Design the removable front cover for the carriage housing of a gantry loader, which keeps hands and dust away from a moving ram. It closes the gap between two upright cheeks, 770 mm high, whose outer faces are 676 mm apart. Each cheek has M6 threads 49 mm behind its front edge, at 60, 340 and 620 mm above the bottom. A 70 mm square arm on the ram leaves the housing through its right side, 9 to 79 mm behind the cheeks' front edges, and at the very end of its overrun comes down to 670 mm above the bottom. The top stays open. Production is 40 a year, and fitters take the cover off for service.

A guard without working load can be thin, but a flat sheet this large would drum and would need screws in its face. Folding two legs stiffens it and brings the screws round to the cheeks' sides.

It is 2 mm S235 sheet, laser-cut and bent into a channel 682 mm wide and 770 mm high, which leaves 678 mm between its legs. That is 2 mm more than the width over the cheeks; at exactly 676 mm it would have no play, and paint or a slightly tight fold would keep it from going on. The screws draw the legs in against the cheeks. The inner bend radius is 3 mm. The front stands 4 mm ahead of the cheeks' edges, so their corners don't foul the bends.

The legs are 70 mm deep, with three 7 mm holes each for M6 screws, which leaves play for folding errors. The right leg ends 115 mm short of the top, at 655 mm. The arm then clears it by 15 mm even at full overrun, and the highest screw still has metal around it.

The part in CadQuery (millimetres):

```python
"""Housing cover, drawn face down: its front is on z = 0, its bottom edge on y = 0, and its right leg at -x."""

import cadquery as cq

SKIN = 2
HOUSING_HALF = 340
COVER_HALF = HOUSING_HALF + 1  # leaves 1 mm of play at each cheek, which the screws take up
HOUSING_FRONT = -210
HOUSING_H = 770
ARM_NOTCH = 115
COVER_LEG, COVER_SCREW_Y, COVER_SCREWS = 70, -155, (60, 340, 620)


def block(x0, x1, y0, y1, z0, z1):
    return cq.Workplane("XY", origin=(x0, y0, z0)).box(x1 - x0, y1 - y0, z1 - z0, centered=False)


def folded(width, leg, length, notch=0, t=SKIN, radius=3):
    """A channel of sheet: its back on z = 0, its length along y; the leg at -x is shorter by the notch."""
    outside = block(-width / 2, width / 2, 0, length, 0, leg).edges("|Y and <Z").fillet(radius + t)
    inside = block(t - width / 2, width / 2 - t, 0, length, t, leg).edges("|Y and <Z").fillet(radius)
    channel = outside.cut(inside)
    if notch:
        channel = channel.cut(block(-width / 2, radius + 2 * t - width / 2, length - notch, length, 0, leg))
    return channel


holes = (
    cq.Workplane("YZ")
    .pushPoints([(y, COVER_SCREW_Y - HOUSING_FRONT) for y in COVER_SCREWS])
    .circle(7 / 2)
    .extrude(COVER_HALF, both=True)
)

result = folded(2 * COVER_HALF, COVER_LEG, HOUSING_H, ARM_NOTCH).cut(holes)
```
